Two rockers carry a rover's wheels. A bar under the frame ties them, so that one goes down as the other goes up.

From the pin's axis, x across, heights from the bar's underside:
- It turns on a vertical pin in a bronze bush, 22 mm outside, pressed in from below.
- Tie rods run fore and aft. Their M8 ball joints sit at x = ±317, below the bar.
- It swings ±5.7°. Then one arm on each side must touch its buffer at the same moment. The four buffers are 34 mm across, at x = ±185, y = ±57.2, from −3 to +15.
- Each rod pushes or pulls with up to 1.5 kN in a kerb's blow, both the same way.
- Mud and stones from below; hands reach it during service.

One a year.

Both rods pushing the same way bend the bar flat about its pin, so it should be deep at the middle and slim at the ends. A tapered outline does that: 68 mm wide at the bush and 26 at the balls, laser-cut from 6061 plate. Straight, symmetrical edges also meet both buffers together, which keeps the blow off the pin.

Lightening holes shrink from 34 to 14 mm toward the ends. At the 30 mm hole, 100 mm out, the bending is 1,500 × 0.217 = 326 N m, or 65 MPa. The other holes see no more.

Thickness is set by another danger: rods that push can twist a thin bar aside. I take 12 mm, which lies within the buffers' height.

The bush's seat is cut small and reamed, since a laser's edge is too rough for a press fit. All edges are broken for the hands.

The part in build123d (millimetres):

```python
"""Differential bar."""

from math import acos, atan2, cos, hypot, radians, sin
from build123d import *

BEAM = 30
BEAM_X = 357
CHEEK_T = 5
PAD_T = 10
HUB_L = BEAM + 2 * PAD_T
HUB_X = BEAM_X - HUB_L / 2
BAR_MID = 34
BAR_END = 13
BALL_HOLE = 8.2
BAR_T = 12  # stiff enough not to twist aside when the tie rods push on its ends
BALL_W = 12
BALL_SPACER = 4
ROD_X = HUB_X - CHEEK_T - BALL_SPACER - BALL_W / 2
BUSH_D = 22


def wrapped(*circles):
    """The outline that a string takes round circles (x, y, r), given counter-clockwise."""
    pairs = list(zip(circles, circles[1:] + circles[:1]))
    normals = [atan2(b[1] - a[1], b[0] - a[0]) - acos((a[2] - b[2]) / hypot(b[0] - a[0], b[1] - a[1])) for a, b in pairs]
    on = lambda c, angle: (c[0] + c[2] * cos(angle), c[1] + c[2] * sin(angle))
    with BuildSketch() as sketch:
        with BuildLine():
            for k, (a, b) in enumerate(pairs):
                turn = (normals[k] - normals[k - 1]) % radians(360)
                ThreePointArc(on(a, normals[k - 1]), on(a, normals[k] - turn / 2), on(a, normals[k]))
                Line(on(a, normals[k]), on(b, normals[k]))
        make_face()
    return sketch.sketch


BAR_HOLES = [(55, 34), (100, 30), (142, 26), (222, 18), (255, 14)]  # from the middle, and across; they lighten the bar

with BuildPart() as part:
    with BuildSketch():
        add(wrapped((ROD_X, 0, BAR_END), (0, 0, BAR_MID), (-ROD_X, 0, BAR_END), (0, 0, BAR_MID)))
        Circle(BUSH_D / 2, mode=Mode.SUBTRACT)
        with Locations((ROD_X, 0), (-ROD_X, 0)):
            Circle(BALL_HOLE / 2, mode=Mode.SUBTRACT)
        for x, d in BAR_HOLES:
            with PolarLocations(x, 2):
                Circle(d / 2, mode=Mode.SUBTRACT)
    extrude(amount=BAR_T)

result = part.part
```
